An engine cowl on an unmanned aeroplane is divided at one plane across the aircraft, y = 0, and this part joins its pieces there from inside. Ahead of the plane is a one-piece nose bowl; behind it are a fixed lower cowl and, above the thrust line, a removable top cowl that starts at y = 0.4 mm and needs support under its front edge. All three are 1.5 mm thick and the outside measures about 281 by 170 mm at the joint, growing slightly wider aft; at 120 km/h the bowl is pushed aft with about 30 N, petrol vapour is present, and 200 sets are built a year.

A closed band that follows a rounded, widening section suits powder printing in PA12. Forming it would need a deep plug and a trim that throws most of the sheet away, and 200 a year don't repay a mould. PA12 also withstands petrol.

The hoop is 16 mm wide and reaches 8 mm to each side of the joint. Bowl and lower cowl are bonded onto it. Round the bowl, about 800 mm of edge gives some 6,400 mm² of lap, so 30 N is a shear of about 0.005 MPa.

Above the thrust line the rear 8 mm stays free of glue and serves as a ledge for the top cowl. The band is 2 mm thick and lies 0.19 mm inside the skins, which is the room for adhesive.

CAD program (CadQuery, mm):

```python
"""Cowl hoop. The joint, y = 0 in the brief, lies at y = 80 here; y runs aft and z up, with the thrust line at z = 382."""

import math
import cadquery as cq

WALL = 1.5
BOWL_Y = 80
BODY_ROWS = [
    (-8, 55, 437, 327, 382, 2, 2, 2, 2),
    (0, 58, 440, 324, 382, 2, 2, 2, 2),
    (9, 65, 442, 321, 382, 2.05, 2.05, 2.05, 2.05),
    (20, 86, 444, 317, 382, 2.3, 2.2, 2.3, 2.2),
    (33, 110, 447, 311, 382, 2.8, 2.6, 2.7, 2.5),
    (46, 126, 451, 305, 382, 3.2, 2.9, 3, 2.7),
    (62, 136, 455, 297, 382, 3.5, 3.1, 3.2, 2.9),
    (84, 141, 460, 287, 382, 3.7, 3.1, 3.3, 2.9),
    (160, 144, 475, 262, 382, 4, 2.8, 3.5, 2.8),
    (255, 145, 491, 244, 382, 4.4, 2.5, 3.7, 2.8),
    (350, 146, 511, 238, 382, 6.5, 2.2, 3.8, 2.8),
    (450, 146, 529, 238, 382, 9, 2, 3.8, 2.8),
    (550, 145, 534, 241, 380, 10, 2, 3.8, 2.8),
    (650, 142, 526, 246, 377, 8.5, 2, 3.7, 2.8),
    (750, 135, 510, 253, 373, 6, 2, 3.5, 2.7),
    (850, 125, 489, 261, 369, 3.8, 2, 3.1, 2.5),
    (950, 111, 468, 269, 364, 2.6, 2, 2.7, 2.3),
    (1058, 96, 447, 276, 360, 2.1, 2, 2.4, 2.2),
    (1110, 88, 439, 279, 358, 2.05, 2, 2.4, 2.2),
]
SEAM_DRAFT = (0.6, 22)  # the flat sides, top and belly fall away so much over so far from their parting lines
COWL_LAP, COWL_LEDGE_T, COWL_GLUE = 8, 2, 0.19  # the hoop's reach to each side of the joint, its thickness, and the room for adhesive


def sin(degrees):
    return math.sin(math.radians(degrees))


def cos(degrees):
    return math.cos(math.radians(degrees))


def mix(a, b, share):
    return a + (b - a) * share


def ease(value, start, end):
    t = min(max((value - start) / (end - start), 0), 1)
    return t * t * (3 - 2 * t)


def fair(rows, knots):
    """A function that runs smoothly through the rows, which stand at the knots."""
    steps = [b - a for a, b in zip(knots, knots[1:])]
    rates = [[(v - u) / h for u, v in zip(a, b)] for a, b, h in zip(rows, rows[1:], steps)]
    inner = [[(p * k + q * h) / (h + k) if p * q else 0 for p, q in zip(a, b)] for a, b, h, k in zip(rates, rates[1:], steps, steps[1:])]
    slopes = [rates[0], *inner, rates[-1]]

    def row(s):
        k = min(max(sum(knot <= s for knot in knots) - 1, 0), len(steps) - 1)
        t, h = (s - knots[k]) / steps[k], steps[k]
        return [(1 + 2 * t) * (1 - t) ** 2 * a + t * (1 - t) ** 2 * h * p + t * t * (3 - 2 * t) * b + t * t * (t - 1) * h * q
                for a, b, p, q in zip(rows[k], rows[k + 1], slopes[k], slopes[k + 1])]
    return row


def oval(angle, above, below):
    """Across and up, -1 to 1, on a section that is fuller than an ellipse; the angle runs from the top."""
    across, up = sin(angle), cos(angle)
    side, crown = above if up > 0 else below
    r = 1.2
    for _ in range(12):
        p, q = abs(r * up) ** side, abs(r * across) ** crown
        r -= r * (p + q - 1) / (side * p + crown * q)
    return r * across, r * up


BODY_KNOTS = [0]
for a, b in zip(BODY_ROWS, BODY_ROWS[1:]):
    BODY_KNOTS.append(BODY_KNOTS[-1] + math.hypot(b[0] - a[0], b[1] - a[1]))
body_row = fair(BODY_ROWS, BODY_KNOTS)


def body_point(s, angle):
    y, half, top, bottom, mid, *full = body_row(s)
    across, up = oval(angle, full[:2], full[2:])
    high, draft = top - mid if up > 0 else mid - bottom, SEAM_DRAFT[0] * ease(y, 20, 70) * (1 - ease(y, 850, 1020))
    return cq.Vector(across * (half - draft * math.tanh(abs(up) * high / SEAM_DRAFT[1])), y, mid + up * (high - draft * math.tanh(abs(across) * half / SEAM_DRAFT[1])))


def outward(point, s, angle):
    along, around = point(s + 0.5, angle) - point(s - 0.5, angle), point(s, angle + 0.2) - point(s, angle - 0.2)
    return around.cross(along).normalized()


def hull(point, start, end, count, inset, step=5.625):
    """The solid through evenly spaced sections of a surface, moved inward along its normal by inset."""
    wires, steps = [], round(360 / step)
    for i in range(count):
        s, points = mix(start, end, i / (count - 1)), []
        axis = (point(s, 0) - point(s, 180)).cross(cq.Vector(1, 0, 0)).normalized()
        for k in range(steps):
            angle = -180 + k * step
            way = outward(point, s, angle)
            if i in (0, count - 1):  # the end sections stay flat
                way -= axis * way.dot(axis)
            points.append(point(s, angle) - way * inset)
        edge = cq.Edge.makeSpline(points, periodic=True, parameters=list(range(steps + 1)))
        wires.append(cq.Wire.assembleEdges([edge]))
    return cq.Workplane(obj=cq.Solid.makeLoft(wires))


def cowl_body(inset=0.0):
    return hull(body_point, 0, BODY_KNOTS[9] + 25, 44, inset)


hoop = (
    cowl_body(WALL + COWL_GLUE)
    .intersect(cq.Workplane("XY", origin=(0, BOWL_Y, 0)).box(6000, 2 * COWL_LAP, 6000))
    .cut(cowl_body(WALL + COWL_GLUE + COWL_LEDGE_T))
)

result = hoop
```
